- Carries two folding propeller blades on a drone's motor.
- Datum: the motor's top face, z up along the shaft.
- Motor: a 12.95 mm spigot, 3 mm high, and four M3 threads on a 23 mm circle.
- Blades: root eyes 18 mm across and 6 thick, centred at z = 14, pivoting 24 mm either side of the shaft. Each folds about 140° both ways, across the hub's middle.
- Under each eye lies a 0.5 mm plastic washer.
- Each eye turns on a ground sleeve, 8 mm outside and 10 long, whose top is at z = 18.2. A plate lies on the sleeves, and an M5 x 20 bolt clamps plate and sleeve to this part.
- Speed up to 6,000 rpm. Each blade then pulls outward with about 1.5 kN (28 g at 0.14 m). Torque 2.9 N m at peak.
- 300 a year; outdoors.

Two pads and a low bridge between them answer this. The pads rise to z = 10.5, where the washers lie. The bridge is only 4 mm thick, so the four M3 cap heads end at z = 7 and the folding blades pass over them.

Each sleeve sinks 2.3 mm into its pad, down to z = 8.2. The blade's pull therefore goes into the pad's wall and not into the bolt's thread. Below the seat, 8.2 mm of M5 thread remains.

The top plate shares the pull, leaving about 0.8 kN for the hub, 7.4 mm above the bridge's middle. At the centre hole the section is 19 x 4 mm. Bending gives 6 N m / 51 mm³, about 117 MPa, and direct pull adds 11. That is under half of 6061's yield, without counting the screws that hold the bridge down.

The outline is a 32 mm round joined to 18 mm eyes by tangents. It is milled from above, then faced from below. A 13 mm bore centres it on the spigot.

CAD program (CadQuery, mm):

```python
"""Propeller hub."""

from math import acos, cos, degrees, radians, sin
import cadquery as cq

CLEAR = {3: 3.4, 4: 4.5}                    # clearance holes
PROP_PCD = 23
BELL_TOP = 46
SHAFT_HEAD = 13
BLADE_PIVOT = 24
BLADE_Z = 60
BLADE_EYE = (18, 6)
WASHER_T = 0.5
PROP_HUB_W = 32
PROP_HUB_T = 4
BOLT_D, BLADE_SLEEVE, WAVE_GAP = 5, (8, 5.2, 10), 0.7               # the bolt clamps plate and sleeve to the hub; the blade turns on the sleeve under a wave washer's 18 N


def sind(angle):
    return sin(radians(angle))


def cosd(angle):
    return cos(radians(angle))


def polar(r, angle):
    return r * cosd(angle), r * sind(angle)


def propeller_plan(waist):
    """Two eyes for the blades, joined by tangents to a round middle."""
    eye = BLADE_EYE[0] / 2
    turn = degrees(acos((waist / 2 - eye) / BLADE_PIVOT))
    (ax, ay), (bx, by) = polar(waist / 2, turn), polar(eye, turn)
    return (
        cq.Workplane("XY")
        .moveTo(-ax, ay)
        .threePointArc((0, waist / 2), (ax, ay))
        .lineTo(BLADE_PIVOT + bx, by)
        .threePointArc((BLADE_PIVOT + eye, 0), (BLADE_PIVOT + bx, -by))
        .lineTo(ax, -ay)
        .threePointArc((0, -waist / 2), (-ax, -ay))
        .lineTo(-BLADE_PIVOT - bx, -by)
        .threePointArc((-BLADE_PIVOT - eye, 0), (-BLADE_PIVOT - bx, by))
        .close()
    )


PAD_H = BLADE_Z - BLADE_EYE[1] / 2 - WASHER_T - BELL_TOP
PLATE_Z = BLADE_Z + BLADE_EYE[1] / 2 + WASHER_T + WAVE_GAP
SLEEVE_SEAT = BELL_TOP + PAD_H + BLADE_SLEEVE[2] - PLATE_Z

pocket = cq.Workplane("XY", origin=(0, 0, PROP_HUB_T)).box(
    2 * BLADE_PIVOT - BLADE_EYE[0], 2 * PROP_HUB_W, PAD_H - PROP_HUB_T,
    centered=(True, True, False),
)

result = (
    propeller_plan(PROP_HUB_W)
    .extrude(PAD_H)
    .cut(pocket)
    .copyWorkplane(cq.Workplane("XY", origin=(0, 0, PAD_H)))
    .pushPoints([(0, 0)])
    .hole(SHAFT_HEAD)
    .polarArray(PROP_PCD / 2, 45, 360, 4)
    .hole(CLEAR[3])
    .pushPoints([(BLADE_PIVOT, 0), (-BLADE_PIVOT, 0)])
    .cboreHole(BOLT_D, BLADE_SLEEVE[0], SLEEVE_SEAT)
)
```
